Cooled liquid leaves a chiller through this port in its rear panel. The customer screws a 1/2 NPT male fitting into it with a spanner, up to 13.6 mm deep.
- Panel: 1.2 mm steel, with a 27.5 mm hole that has two horizontal flats 22.3 mm apart. A bulkhead nut, M27 × 1.5 and 6 mm thick, clamps from inside.
- Inside, a hose of 16 mm bore pushes on along the port's axis.
- A temperature probe screws in from above and a drain tail from below, both M8 × 1, each on a copper washer of 11.5 mm diameter and 1 mm thick. The probe's stem reaches 12 mm below its head and should end in mid-stream.
- Water or glycol, 10 L/min, 1 bar, -20 to +40 °C.
- Up to 25 mm may stand outside the panel and 100 mm inside.
- 1,500 a year.

Pipe threads, a bulkhead thread and a hose tail on one axis call for a lathe. C360 brass cuts cleanly, and stands water and glycol.

I start from 32 mm hexagon bar. Outside the panel 17 mm of hexagon remains: room for 14 mm of full 1/2 NPT thread, and a grip for a second spanner, so that the customer's torque does not fall on thin sheet. Inside, the body is milled to flats 22 mm apart, which key it in the panel's hole.

The same flats give the copper washers a flat seat. They lie 11 mm from the axis, so with its 1 mm washer the 12 mm stem ends at the middle of the 12 mm bore. One cross hole, 26 mm behind the panel's face and clear of the nut, serves probe and drain, with 5 mm of wall for each thread. A 25 mm hose tail follows.

The part in FreeCAD (millimetres):

```python
"""Supply port. Z = 0 is the panel's outer face and +Z points out of the chiller; the cross hole, along Y, is upright when fitted."""

import FreeCAD as App
import Part
from FreeCAD import Vector
import math

Y = Vector(0, 1, 0)
Z = Vector(0, 0, 1)
HOSE = 16
BORE = 12
BARB_L = 25
NPT_MOUTH = 21.22
NPT_CORE = 18.25
NPT_TAPER = 1 / 16
NPT_DEPTH, RUN_OUT = 14, 3  # full threads past the 13.6 of a fitting wrenched tight
NPT_D = NPT_MOUTH - NPT_DEPTH * NPT_TAPER  # cut with its taper, and drawn plain at the major diameter of its small end
PORT_D = 27
PORT_PITCH = 1.5
PORT_OUT = 17
PORT_AF = 32
PORT_FLATS = 22
PORT_SHANK = 10
PROBE_BODY = 25
PROBE_L = 38
PROBE_AT = 26
PROBE_D = 8


def hexagon(af, z, height):
    r = af / 2 / math.cos(math.radians(30))
    corners = [Vector(r * math.cos(math.radians(a)), r * math.sin(math.radians(a)), z) for a in range(0, 360, 60)]
    return Part.Face(Part.makePolygon(corners + corners[:1])).extrude(Z * height)


def turned(points):
    """A half section of (radius, height) points, revolved."""
    outline = [Vector(r, 0, z) for r, z in points]
    return Part.Face(Part.makePolygon(outline + outline[:1])).revolve(Vector(0, 0, 0), Z, 360)


def barb(z, way, d=HOSE, length=BARB_L):
    """The outline of a beaded hose tail, from its root to its tip."""
    return [(d / 2 + dr, z + way * s) for dr, s in ((0, 0), (0, length - 6), (0.4, length - 5), (0.4, length - 4), (-0.4, length))]


def shank(d, z, length, pitch):
    """The outline of a male thread that runs down from a shoulder at z, with its relief and chamfer."""
    r, root = d / 2, round(d / 2 - 0.7 * pitch, 1)
    return [(root, z), (root, z - 3), (r, z - 3), (r, z - length + r - root), (root, z - length)]


PORT_CHAMFER = [(NPT_CORE / 2 + 1.8, PORT_OUT), (NPT_CORE / 2, PORT_OUT - 1.8)]
PORT_OUTLINE = shank(PORT_D, 0, PORT_SHANK, PORT_PITCH)
PROBE_OUTLINE = [(PROBE_BODY / 2, -PORT_SHANK), (PROBE_BODY / 2, 1 - PROBE_L), (PROBE_BODY / 2 - 1, -PROBE_L)] + barb(-PROBE_L, -1)


def spigot(points):
    return turned([(0, points[0][1]), *points, (0, points[-1][1])])


def tapped(d, core, z, depth):
    """A blind pipe thread that runs down from z, over its tap drill."""
    thread = Part.makeCylinder(d / 2, depth, Vector(0, 0, z - depth))
    drill = Part.makeCylinder(core / 2, depth + RUN_OUT, Vector(0, 0, z - depth - RUN_OUT))
    return thread.fuse(drill)


port = spigot(PORT_OUTLINE).fuse(spigot(PROBE_OUTLINE)).removeSplitter()
port = port.common(Part.makeBox(PORT_AF, PORT_FLATS, 4 * PROBE_L, Vector(-PORT_AF / 2, -PORT_FLATS / 2, -2 * PROBE_L)))
port = port.fuse(hexagon(PORT_AF, 0, PORT_OUT)).removeSplitter()  # outside, for a second spanner
port = port.cut(Part.makeCylinder(BORE / 2, 4 * PROBE_L, Vector(0, 0, -2 * PROBE_L)))
port = port.cut(tapped(NPT_D, NPT_CORE, PORT_OUT, NPT_DEPTH))  # 1/2 NPT female
port = port.cut(spigot(PORT_CHAMFER))
port = port.cut(Part.makeCylinder(PROBE_D / 2, PORT_FLATS, Vector(0, -PORT_FLATS / 2, -PROBE_AT), Y))  # M8 x 1 for probe and drain, which seal on the flats

result = port.removeSplitter()
Part.show(result)
```
